A small bench heater needs a floor that closes its housing, carries its fan and stands on four bought feet, 12 mm across and 6 high. Measured from the outline's centre at bench level, y rearwards, the housing ends at z = 15 with an outline of 114 × 160 mm, corners R30 in front and R19 behind, and a tongue 1.1 thick and 2 long set 1.4 inside it; its screw bosses end at (±28, -66.5, 32) and (±36, 60, 54) and take 2.9 × 9.5 screws with 5.5 mm heads from below. The fan, 40 × 40 × 10 with a 37.4 duct, draws upwards at y = 21 and takes 4.2 mm screws on a 32 mm square; the feet must leave at least 5 mm for its air and bear 107 N in all, and 5,000 floors are needed a year.

The shape is a shallow tray with everything facing up or down, so ABS V0 in a simple open-and-shut mould suits it. Walls and floor are 2.5 mm, and the sides lean 2° for release.

The housing's bosses end high above the floor, so four hollow pillars reach up to them. Each has a 6.6 mm bore that lets the screw and driver in from below, and a 2 mm end wall for the head to clamp, leaving 7.5 mm of screw for the boss. The rim's rebate is 2.2 mm deep, so the tongue never bottoms before the seam closes.

Seven slots of 3.9 mm at 5.5 pitch form the fan's grille, with 1.6 mm bars. The bars are set back 0.8 mm from the floor's upper face, which gives the fan's rotor more room. Recesses 0.5 mm deep locate the feet and leave 5.5 mm under the floor.

The model, in build123d:

```python
"""Base."""

from build123d import *

UP = (Align.CENTER, Align.CENTER, Align.MIN)
DOWN = (Align.CENTER, Align.CENTER, Align.MAX)


def four(x, y, middle=0):
    return [(i * x, middle + j * y) for j in (-1, 1) for i in (-1, 1)]


WALL = 2.5
ROOT_R = 0.8  # at the roots of bosses and pillars
DRAFT = 1
FLOOR_Z = 5.5
SEAM_Z = 15
WIDTH, DEPTH = 114, 160
FRONT_R, REAR_R = 30, 19
BASE_R = 6
LAP, LAP_H, PLAY = 1.2, 2, 0.2  # the shell's tongue in the base's rebate
SCREW_HOLE = 3.4
CASE_SCREWS = [(s * x, y, z) for x, y, z in ((28, -66.5, 32), (36, 60, 54)) for s in (-1, 1)]  # where boss meets pillar
PILLAR_BORE, PILLAR_WALL = 6.6, 2
FEET, FOOT_D, FOOT_SINK = [(-38, -52), (38, -52), (-25, 67), (25, 67)], 12, 0.5  # the rear pair stands behind the hinge of the housing's lid, which is at y = 56.5
BAY_Y = 21
FAN_S = 40
FAN_P = 32
FAN_BORE = 37.4
FAN_SCREWS, FAN_SCREW_HOLE = four(FAN_P / 2, FAN_P / 2), 4.5
GRILLE_SLOTS, GRILLE_PITCH, GRILLE_W, GRILLE_SINK = 7, 5.5, 3.9, 0.8


def both_halves(half):
    return half + [(-x, y, r) for x, y, r in reversed(half)]


def rounded(corners):
    """A polygon with a radius of its own at each corner."""
    with BuildSketch(mode=Mode.PRIVATE) as shape:
        Polygon(*[c[:2] for c in reversed(corners)], align=None)
        for x, y, r in corners:
            fillet(shape.vertices().sort_by_distance((x, y, 0))[0], r)
    return shape.sketch


def plan(inset=0, side=0, front=0, rear=0, tighter=0):
    """The housing's outline from above."""
    x, less = WIDTH / 2 - side - inset, inset + tighter
    return rounded(both_halves([(x, DEPTH / 2 - rear - inset, REAR_R - less), (x, -DEPTH / 2 + front + inset, FRONT_R - less)]))


def tray(inset=0):
    """The base as a solid, inset from its outer faces."""
    with BuildPart(mode=Mode.PRIVATE) as body:
        with BuildSketch(Plane.XY.offset(SEAM_Z)):
            add(plan(inset))
        extrude(amount=FLOOR_Z + inset - SEAM_Z, taper=2 * DRAFT)
        fillet(body.edges().group_by(Axis.Z)[0], BASE_R - inset)
    return body.part


with BuildPart() as base:
    add(tray())
    add(tray(WALL), mode=Mode.SUBTRACT)
    with BuildSketch(Plane.XY.offset(SEAM_Z)):  # rebate
        add(plan(LAP))
    extrude(amount=-LAP_H - PLAY, mode=Mode.SUBTRACT)
    for x, y, z in CASE_SCREWS:
        with BuildSketch(Plane.XY.offset(z)), Locations((x, y)):
            Circle(PILLAR_BORE / 2 + PILLAR_WALL)
        extrude(amount=FLOOR_Z + WALL - z, taper=-DRAFT)
        with BuildSketch(Plane.XY.offset(z - PILLAR_WALL)), Locations((x, y)):
            Circle(PILLAR_BORE / 2)
        extrude(amount=-z, taper=-DRAFT, mode=Mode.SUBTRACT)
    floor = base.faces().filter_by(Axis.Z).group_by(Axis.Z)[1][0]
    fillet(floor.inner_wires().edges(), ROOT_R)
    with Locations(*CASE_SCREWS):
        Cylinder(SCREW_HOLE / 2, PILLAR_WALL, align=DOWN, mode=Mode.SUBTRACT)
    with Locations(*[(x, y, FLOOR_Z) for x, y in FEET]):
        Cylinder(FOOT_D / 2 + PLAY, FOOT_SINK, align=UP, mode=Mode.SUBTRACT)
    with Locations((0, BAY_Y, FLOOR_Z + WALL)):  # the grille's bars stand back from the rotor
        Cylinder(FAN_BORE / 2, GRILLE_SINK, align=DOWN, mode=Mode.SUBTRACT)
        with Locations(*FAN_SCREWS):
            Cylinder(FAN_SCREW_HOLE / 2, WALL, align=DOWN, mode=Mode.SUBTRACT)
    with BuildSketch(Plane((0, BAY_Y, FLOOR_Z))):
        with GridLocations(GRILLE_PITCH, 0, GRILLE_SLOTS, 1):
            Rectangle(GRILLE_W, FAN_S)
        Circle(FAN_BORE / 2, mode=Mode.INTERSECT)
    extrude(amount=WALL, mode=Mode.SUBTRACT)

result = base.part
```
